On a small robot excavator the bucket's cylinder pushes on a knuckle, and this part passes the push from the knuckle to the bucket. Datum: the knuckle's pin and the arm's mid-plane.

- Both pins are 4 mm, hardened, parallel and 33 mm apart.
- Knuckle: the cylinder's eye, 6 mm wide with a 5 mm radius, sits on the pin in the mid-plane. Its rod arrives from the far side, 7 to 50° off the line of the pins.
- Two rockers flank the part at the knuckle and two bucket ears at the other pin, all with inner faces 10.9 mm from the mid-plane.
- With the bucket fully curled, the stick's nose (7 mm radius, 20 mm wide) is centred 13 mm from the line of the pins, 14 mm along from the knuckle. With the bucket fully open, the stick's flat back, also 20 mm wide, lies 5.7 mm from the centre of the pin at the bucket's end.
- Load: 192 N push at most, 144 N pull, with the oil at the relief valve's 20 bar. A bucket driven into a wall with its valve shut traps oil at up to 60 bar: 576 N push or 432 N pull, with the joints at rest.
- Sand gets everywhere, and the joints have no separate bushes.
- Ten a year.

Brass runs on hardened pins without bushes, so the link is milled from brass bar, with both pin holes square to its faces.

It is 21 mm wide, which leaves 0.4 mm to the rockers and ears on each side. A slot of 6.2 mm takes the cylinder's eye and runs 9 mm past the knuckle's pin, so the eye can turn. The two tines are 7.4 mm thick each: 192 N on 4 × 14.8 mm² of pin area is 3.2 MPa, low enough for gritty running. The 576 N of a bucket driven into a wall make 9.7 MPa, which brass bears easily at rest.

The knuckle's end has a 5 mm radius, but the middle is waisted to 6 mm. With the bucket curled, the stick's nose then clears the link by 13 − 3 − 7 = 3 mm. Straight sides would leave 1.6 mm, which one coarse grain of sand can jam. The waist still has 6 × 21 = 126 mm² and carries 1.5 MPa, or 4.6 MPa when the bucket is driven into a wall.

The bucket's end of the link has a radius of only 3.5 mm. With the bucket fully open it clears the stick's back by 5.7 − 3.5 = 2.2 mm, more than the 2 mm of the coarsest sand. A radius of 5 mm, as at the knuckle, would leave 0.7 mm, and sand could jam it there. The smaller end keeps 1.5 mm of brass round the hole, where a pull of 432 N on 2 × 1.5 × 21 mm² makes 6.9 MPa.

The part in CadQuery (millimetres):

```python
"""Bucket link. Waisted link, forked for the rod's eye."""

import math
import cadquery as cq

LEAD = 0.3
END_PLAY = 0.1
EYE_PIN = 4
SHIM = 0.5
STICK_HALF = 10
FORK_IN = STICK_HALF + SHIM + END_PLAY
LINK_L = 33
LINK_R = 5
LINK_TIP_R = 3.5  # at the bucket's end, which passes close to the stick's back
EYE_W = 6


def polar(radius, angle, centre=(0, 0)):
    return centre[0] + radius * math.cos(math.radians(angle)), centre[1] + radius * math.sin(math.radians(angle))


def heading(a, b):
    return math.degrees(math.atan2(b[1] - a[1], b[0] - a[0]))


def tangent(a, b):
    """Outward direction of the line that runs anticlockwise from circle a to circle b."""
    return heading(a, b) - math.degrees(math.acos((a[2] - b[2]) / math.dist(a[:2], b[:2])))


def wrap(circles):
    """Arcs and tangents anticlockwise round circles (x, y, r); a negative r is a hollow."""
    pairs = list(zip(circles, circles[1:] + circles[:1]))
    first = circles[0]
    sketch = cq.Workplane("XY").moveTo(*polar(first[2], tangent(*pairs[-1]), first))
    for k, (a, b) in enumerate(pairs):
        come, go = tangent(*pairs[k - 1]), tangent(a, b)
        turn = (go - come) % 360 - (360 if a[2] < 0 else 0)
        sketch = sketch.threePointArc(polar(a[2], come + turn / 2, a), polar(a[2], go, a))
        sketch = sketch.lineTo(*polar(b[2], go, b))
    return sketch.close()


gap = EYE_W / 2 + END_PLAY
fork = (
    cq.Workplane("XY")
    .box(19, 2 * (LINK_R + 1), 2 * gap)
    .edges("|Y and >X")
    .fillet(2.2)
    .translate((-0.5, 0, 0))
)

result = (
    wrap([(0, 0, LINK_R), (LINK_L / 2, -43, -40), (LINK_L, 0, LINK_TIP_R), (LINK_L / 2, 43, -40)])
    .extrude(FORK_IN - END_PLAY, both=True)
    .cut(fork)
    .faces(">Z")
    .workplane(origin=(0, 0, 0))
    .pushPoints([(0, 0), (LINK_L, 0)])
    .cskHole(EYE_PIN, EYE_PIN + 2 * LEAD, 90)
)
```
